Please design a cover for the side of a manipulator's head, where adjusting screws and pin ends would otherwise catch sleeves and dust. It comes off whenever the arm is levelled.

Measure from the main pivot, on the outer face of the steel side plate. The plate is 230 mm wide. Its sides run straight from 470 mm below the pivot to 35 mm above, and an arc joins them, 82 mm above at the middle. A ledge sticks out at 470 mm below. The tallest hardware stands 33.5 mm off the plate, 190 mm below the pivot; screw heads there reach 88 mm to each side.

Four stand-offs, 40 mm tall with M6 threads, are at 80 mm left and right, 10 mm above and 420 mm below the pivot. No load but knocks. 10 to 40 °C. Two per machine, 120 a year.

At 120 a year an injection mould won't pay, and folded sheet would need welded corners along the arc. I vacuum-form the cover from ABS over a male tool.

It is a shallow tray that follows the plate's outline and stops 8 mm above the ledge. With a 3 mm wall and 42 mm of depth, its inner face rests on the 40 mm stand-offs and the rim hangs 1 mm clear of the plate. That leaves 6.5 mm over the tallest hardware. The sides have 3 degrees of draft to come off the tool. The corners are rounded 16 mm and the front edge 8 mm, so the sheet doesn't thin out there.

ABS grows more than steel: over 430 mm and 20 degrees, about 0.7 mm. The four holes are therefore 8 mm for M6 screws.

The part in CadQuery (millimetres):

```python
"""Cheek cover."""

import math
import cadquery as cq

PIVOT_Z = 1840  # upper arm pivot above the floor
HEAD_Z = 1350
HEAD_PLATE_T = 20
HEAD_LONG = 230
CHEEK_SHOULDER = 35
CHEEK_CROWN = 82
CHEEK_FOOT = HEAD_Z + HEAD_PLATE_T - PIVOT_Z
COVER_WALL, COVER_DEEP, COVER_DRAFT, COVER_EDGE, COVER_CORNER, COVER_SKIRT = 3, 42, 3, 8, 16, 8
COVER_SCREWS, COVER_HOLE = [(x, y) for x in (-80, 80) for y in (10, -420)], 8  # the holes let the plastic move with the heat


def cover_form(inset=0.0, skirt=0.0):
    """The cover as a solid, from its rim at z = 0 (or a skirt below that); with an inset, the room inside it."""
    half, foot, slope = HEAD_LONG / 2, CHEEK_FOOT + COVER_SKIRT, math.tan(math.radians(COVER_DRAFT))
    rim = (
        cq.Workplane("XY", origin=(0, 0, -skirt))
        .moveTo(half, CHEEK_SHOULDER)
        .threePointArc((0, CHEEK_CROWN), (-half, CHEEK_SHOULDER))
        .lineTo(-half, foot)
        .lineTo(half, foot)
        .close()
        .val()
    )
    rim = rim.fillet2D(COVER_CORNER, rim.Vertices())
    if inset or skirt:
        rim = rim.offset2D(skirt * slope - inset)[0]
    return (
        cq.Workplane("XY")
        .add(rim)
        .toPending()
        .extrude(skirt + COVER_DEEP - inset, taper=COVER_DRAFT)
        .faces(">Z")
        .edges()
        .fillet(COVER_EDGE - inset)
    )


outside, room = cover_form(), cover_form(COVER_WALL, 1)
cover = outside.cut(room).pushPoints(COVER_SCREWS).circle(COVER_HOLE / 2).cutThruAll()

result = cover
```
